A robot's forearm twists on one double-row bearing, 12 x 21 x 7, and this piece holds it over a micro servo. Measure up from the servo's horn face, on the twist axis. The bearing lies from 0 to 7 mm. From above, a 12 mm spigot enters it; the spigot has a 14.7 mm shoulder, and the part that carries it widens to 18 mm at height 10. Below, two rails end at height 0. They share a round recess 24.45 mm across and 2.3 deep, milled true to the servo, and have 1.7 mm holes 14.5 mm to each side of the axis. The shells around leave an oval of about 43 x 48 mm, with the holes along its short side. Forearm, hand and a 0.1 kg payload put up to 0.6 N m of bending on the bearing. Two are needed each year.

The bearing must run true to the servo's output, or the spigot would load the small gearbox at every turn. So the cap finds its place by a 24.4 mm ring that stands 2 mm into the rails' recess, and the screws only hold it down. Underside, ring and bearing seat are milled in one set-up, which keeps them concentric. Printing alone would not.

The seat is 0.05 mm tight on the outer ring. Above it a 1.5 mm lip with an 18 mm bore keeps the bearing down and lets the spigot's shoulder through. The top is at 8.5, so 1.5 mm stays free under the turning part.

A 27 mm disc leaves 3 mm of wall round the bearing, but only 1.6 where the screws' counterbores cut into it, and 1.3 at the relief at the seat's upper end. Two ears carry it out to the screws and make it 36.6 mm long, inside the 43 available. The screw heads are sunk to height 4. In PA12 it weighs little at the end of an arm.

The part in FreeCAD (millimetres):

```python
"""Wrist bearing cap."""

import math
import FreeCAD as App
import Part
from FreeCAD import Vector

LEAD_IN = 0.4
SEAT_FIT, RELIEF = 0.05, (0.6, 1.4)  # tight on a bearing's ring, in nylon that is reamed or milled after printing; the reamer's run-out, wider and long
CLEARANCE = {2.2: (2.6, 4.8)}  # hole, counterbore
BEARING_OUTSIDE, BEARING_WIDTH = 21, 7  # 3801
LIP = 1.5
MICRO_CAP_HOLES = (0, 14.5)
CAP_PILOT = 24.4
PILOT_DEPTH = 2


def belt(middle, end, reach):
    """The face inside a belt round a middle circle and two end circles, at reach either way along y."""
    lean = (middle - end) / reach
    out = math.sqrt(1 - lean * lean)
    mx, my = middle * out, middle * lean
    ex, ey = end * out, reach + end * lean
    edges = [
        Part.Arc(Vector(mx, -my, 0), Vector(middle, 0, 0), Vector(mx, my, 0)).toShape(),
        Part.LineSegment(Vector(mx, my, 0), Vector(ex, ey, 0)).toShape(),
        Part.Arc(Vector(ex, ey, 0), Vector(0, reach + end, 0), Vector(-ex, ey, 0)).toShape(),
        Part.LineSegment(Vector(-ex, ey, 0), Vector(-mx, my, 0)).toShape(),
        Part.Arc(Vector(-mx, my, 0), Vector(-middle, 0, 0), Vector(-mx, -my, 0)).toShape(),
        Part.LineSegment(Vector(-mx, -my, 0), Vector(-ex, -ey, 0)).toShape(),
        Part.Arc(Vector(-ex, -ey, 0), Vector(0, -reach - end, 0), Vector(ex, -ey, 0)).toShape(),
        Part.LineSegment(Vector(ex, -ey, 0), Vector(mx, -my, 0)).toShape(),
    ]
    return Part.Face(Part.Wire(edges))


def boss(d, low, high, x=0, y=0):
    return Part.makeCylinder(d / 2, high - low, Vector(x, y, low))


def passes(x, y, z, size, top):
    """Clearance hole for a screw whose head bears at z, counterbored up to the top."""
    hole, head = CLEARANCE[size]
    return [boss(hole, 0, top, x, y), boss(head, z, top, x, y)]


def bearing_seat(mouth, top):
    """A seat with a lead-in, a relief for the reamer and a shoulder for the outer ring; the shoulder's bore goes on to the top."""
    d, through, shoulder = BEARING_OUTSIDE - SEAT_FIT, BEARING_OUTSIDE - 3, BEARING_WIDTH
    return [
        boss(through, mouth, top),
        Part.makeCone(d / 2 + LEAD_IN, d / 2, LEAD_IN, Vector(0, 0, mouth)),
        boss(d, mouth + LEAD_IN, shoulder),
        boss(d + RELIEF[0], shoulder - RELIEF[1], shoulder),
    ]


def pilot_ring(pilot):
    """A ring that stands out of a face, round the mouth of a bearing's seat."""
    return [
        boss(pilot, LEAD_IN - PILOT_DEPTH, 0),
        Part.makeCone(pilot / 2 - LEAD_IN, pilot / 2, LEAD_IN, Vector(0, 0, -PILOT_DEPTH)),
    ]


def make_wrist_bearing_cap():
    top = BEARING_WIDTH + LIP
    x, y = MICRO_CAP_HOLES
    cap = belt(13.5, 3.8, y).extrude(Vector(0, 0, top))
    cap = cap.multiFuse(pilot_ring(CAP_PILOT)).removeSplitter()
    cuts = bearing_seat(-PILOT_DEPTH, top) + passes(x, -y, 4, 2.2, top) + passes(x, y, 4, 2.2, top)
    for tool in cuts:
        cap = cap.cut(tool)
    return cap.removeSplitter()


result = make_wrist_bearing_cap()
Part.show(result)
```
